- Passes a spring's force to the back of a pump's tilting cradle, pushing it toward full stroke.
- Datum: floor of the spring pocket, heights along the spring's axis.
- Spring: 20 mm outside, 15 mm bore, standing on the floor. It pushes with about 175 N at full tilt and 315 N at none.
- Guide: fixed hardened post, 8 mm thick, its top at 22 mm.
- Cradle: flat iron back. On the axis it stands at 38.4 mm when tilted 17.5°, and at 27.9 mm when square. It rolls and slides on this part as it swings.
- Room: the pocket is 21 mm wide in its lowest 2 mm and at least 24 mm above.
- Surroundings: case filled with mineral oil, 20 to 90 °C, life 8,000 h.
- Quantity: 1,500 a year.

The cradle's back changes its angle by 17.5° while the spring can only push straight. A domed head of 25 mm radius deals with this: the contact moves 25 x sin 17.5° = 7.5 mm off centre and stays on the 20 mm head. A flat head would ride on its edge.

- **Stem:** 14.4 mm thick, it centres the spring's 15 mm bore. It is 22 mm long, so 11 mm still grips the post at full tilt, where the sloping contact pushes sideways with 175 N x tan 17.5° = 55 N. At no tilt it stops 1.4 mm above the pocket's floor.
- **Bore:** 8.15 mm slides on the 8 mm post. Its narrower end stays clear of the post's top.
- **Vent:** a 1.5 mm cross hole near the head lets oil in and out of the bore, which would otherwise hold the seat back.

The part is round apart from the vent, so it is turned from bar. 42CrMo4 withstands the small contact spot under 315 N.

The part in CadQuery (millimetres):

```python
"""Bias seat. Z = 0 is the head's underside, where the spring bears, 32.7 mm above the pocket's floor at full tilt; Z points to the cradle."""

import math
import cadquery as cq

POINT = 140  # drill point
DOME_R = 25
DOME_H = 4.5
BIAS_BORE = (7.9, 23, 8.15, 22)
BIAS_VENT = (1.5, -1.2)


def on_ball(r, z):
    """The point at height z on the outline of a ball about the origin."""
    return math.sqrt(r * r - z * z), z


DOME_MID = on_ball(DOME_R, 5)[0] - DOME_R + DOME_H
DOME_RIM = on_ball(DOME_R, 10)[0] - DOME_R + DOME_H
BIAS_SEAT = [(10, DOME_RIM), (10, 0), (7.2, 0), (7.2, -21), (6.2, -22)]

end = BIAS_SEAT[-1][1]
seat = (
    cq.Workplane("XZ")
    .moveTo(0, DOME_H)
    .threePointArc((5, DOME_MID), BIAS_SEAT[0])
    .polyline(BIAS_SEAT[1:], includeCurrent=True)
    .lineTo(0, end)
    .close()
    .revolve(360, (0, 0), (0, 1))
)

d, depth, thread, thread_depth = BIAS_BORE
tip = d / 2 / math.tan(math.radians(POINT / 2))
bore = (
    cq.Workplane("XZ", origin=(0, 0, end))
    .polyline([
        (0, 0),
        (thread / 2, 0),
        (thread / 2, thread_depth),
        (d / 2, thread_depth),
        (d / 2, depth),
        (0, depth + tip),
    ])
    .close()
    .revolve(360, (0, 0), (0, 1))
)
vent = cq.Workplane("YZ", origin=(0, 0, BIAS_VENT[1])).circle(BIAS_VENT[0] / 2).extrude(10)

result = seat.cut(bore).cut(vent)
```
